In a circuit breaker's handle, this part joins a steel yoke, which counts as live, to the grip, and closes the front cover's slot in every handle position. Sizes are from the pivot with the handle upright: the yoke's flat web is 13 mm long and 1.5 mm thick, its top at 30 mm, with 3.2 mm holes 5.5 mm either side of centre and, between them, a notch 4.4 mm wide and open toward ON, through which a steel lever 2.5 mm thick swings up to about 36.6 mm from the pivot; the cover is hollowed to 39 mm radius and about 20.4 mm wide, and its slot is 14.6 mm wide, with inner edges 17.5 mm toward OFF and 18 mm toward ON. The handle swings 19.5° toward OFF and 13.5° toward ON, 10,000 times, indoors at 40 °C, and the grip, 13.2 × 9.2 mm at its foot and fitted after the cover, may be pushed with 80 N at its tip, 62.5 mm up; plan for 100,000 a year.

The part has to insulate, close a moving gap and take a bending load. Glass-filled, flame-retardant nylon does all three, and injection moulding gives the shape in one piece.

A curved skirt closes the slot. Its radius is 38.5 mm, so it runs 0.5 mm inside the cover. It is about 19.5 mm wide and laps each side of the slot by about 2.5 mm. It reaches 50° toward ON and 43° toward OFF, which still laps the slot's ends by about 1.5 mm when the handle is hard over.

Below, two screw posts with ribs stand on the yoke's web. Small lips close on both ends of the web, so the sideways force of a push on the handle doesn't have to pass through the screws. Its tipping does: the slider heels over the web's end, 6.5 mm from the screws, and pulls on them with about 80 × 32.5/6.5 = 400 N, or 200 N each. A 2.9 × 6.5 mm tapping screw has about 2.7 mm of full thread in the nylon, which then sees 200/(π × 2.9 × 2.7) = 8 MPa in shear, well within its strength.

Above, a stub of 9.4 × 5.4 mm carries the grip. If it took the 80 N alone, it would see about 80 × 23.9/45.7 = 42 MPa at its root. The hole for the grip's screw is blind, with 5.6 mm of nylon left under it.

The part in build123d (millimetres):

```python
"""Handle slider. Upright, about the handle's pivot. The skirt closes the slot."""

from math import cos, radians, sin
from build123d import *

CUT = Mode.SUBTRACT
DRAFT = 0.6
WALL = 2
DOME_R = 41
NYLON_PILOT = 2.3
SHEET_T = 1.5
YOKE_TOP = 30
YOKE_L = 13
YOKE_SCREWS = (-5.5, 5.5)
SKIRT_R, SKIRT_T, SKIRT_W, SKIRT_ENDS = DOME_R - WALL - 0.5, 1.4, 19.6, (-50, 43)
STUB, STUB_TOP, GRIP_SEAT = (9.4, 5.4), 51, 53
GRIP_W = 13.2
GRIP_ROOT = 9.2


def turned(point, angle, shift=(0, 0)):
    c, s = cos(radians(angle)), sin(radians(angle))
    return shift[0] + point[0] * c - point[1] * s, shift[1] + point[0] * s + point[1] * c


def drafted(sketch, zs, mode=Mode.ADD, plane=Plane.XY, edge=0):
    """Extrudes a sketch from level zs[0] to zs[1], narrowing by the draft; edge rounds the far rim."""
    solids = []
    for face in sketch.faces():
        solid = Solid.extrude(face, (0, 0, abs(zs[1] - zs[0])))
        solid = solid.draft(solid.faces().sort_by(Axis.Z)[1:-1], Plane.XY, DRAFT)
        if edge:
            solid = solid.fillet(edge, solid.edges().group_by(Axis.Z)[-1])
        solids.append(plane.offset(zs[0]) * (solid if zs[1] > zs[0] else solid.mirror(Plane.XY)))
    add(solids, mode=mode)


def block(width, ys, zs, xs=(0,), mode=Mode.ADD, r=0, **more):
    """Drafted blocks or pockets, centred on each of xs."""
    with BuildSketch() as plan:
        with Locations([(x, sum(ys) / 2) for x in xs]):
            Rectangle(width, abs(ys[1] - ys[0]))
        if r:
            fillet(plan.vertices(), r)
    drafted(plan.sketch, zs, mode, **more)


def peg(d, places, zs, mode=Mode.ADD, **more):
    """Drafted bosses or wells."""
    with BuildSketch() as plan:
        with Locations(places):
            Circle(d / 2)
    drafted(plan.sketch, zs, mode, **more)


def rod(d, places, zs, mode=Mode.ADD, plane=Plane.XY):
    """Plain cylinders or holes."""
    with BuildSketch(plane.offset(zs[0])) as plan:
        with Locations(places):
            Circle(d / 2)
    extrude(plan.sketch, zs[1] - zs[0], mode=mode)


def outline(*corners, mirrored=False, mode=Mode.ADD):
    """A polygon of (u, v) or (u, v, radius) corners; mirrored adds its other half."""
    if mirrored:
        corners += tuple((-u, *rest) for u, *rest in reversed(corners) if u)
    face = Face(Wire.make_polygon([c[:2] for c in corners]))
    for u, v, *r in corners:
        if r:
            face = face.fillet_2d(r[0], [face.vertices().sort_by_distance((u, v))[0]])
    add(face if face.normal_at().Z > 0 else -face, mode=mode)


with BuildPart() as part:
    with BuildSketch(Plane.YZ):
        Circle(SKIRT_R)
        Circle(SKIRT_R - SKIRT_T, mode=CUT)
        outline((0, 0), *[turned((0, 70), a) for a in SKIRT_ENDS], mode=Mode.INTERSECT)
    extrude(amount=SKIRT_W, both=True)
    block(SKIRT_W + 0.3, (-40, 40), (20, 40), mode=Mode.INTERSECT)
    under = SKIRT_R - SKIRT_T + 0.1
    for s in (-1, 1):
        block(5.5, (s * (YOKE_L / 2 + 0.05), s * (YOKE_L / 2 + 1.8)), (under, YOKE_TOP - SHEET_T), YOKE_SCREWS)
    block(1.6, (-YOKE_L / 2 - 1, YOKE_L / 2 + 1), (under, YOKE_TOP), YOKE_SCREWS)
    peg(6, [(x, 0) for x in YOKE_SCREWS], (under, YOKE_TOP))
    block(GRIP_W, (-GRIP_ROOT / 2, GRIP_ROOT / 2), (SKIRT_R - 1, SKIRT_R + 0.1))
    block(STUB[0], (-STUB[1] / 2, STUB[1] / 2), (SKIRT_R, STUB_TOP), r=1)
    rod(NYLON_PILOT, [(x, 0) for x in YOKE_SCREWS], (YOKE_TOP, YOKE_TOP + 6.2), CUT)
    rod(NYLON_PILOT, [(0, 0)], (STUB_TOP, GRIP_SEAT - 10.3), CUT)

result = part.part
```
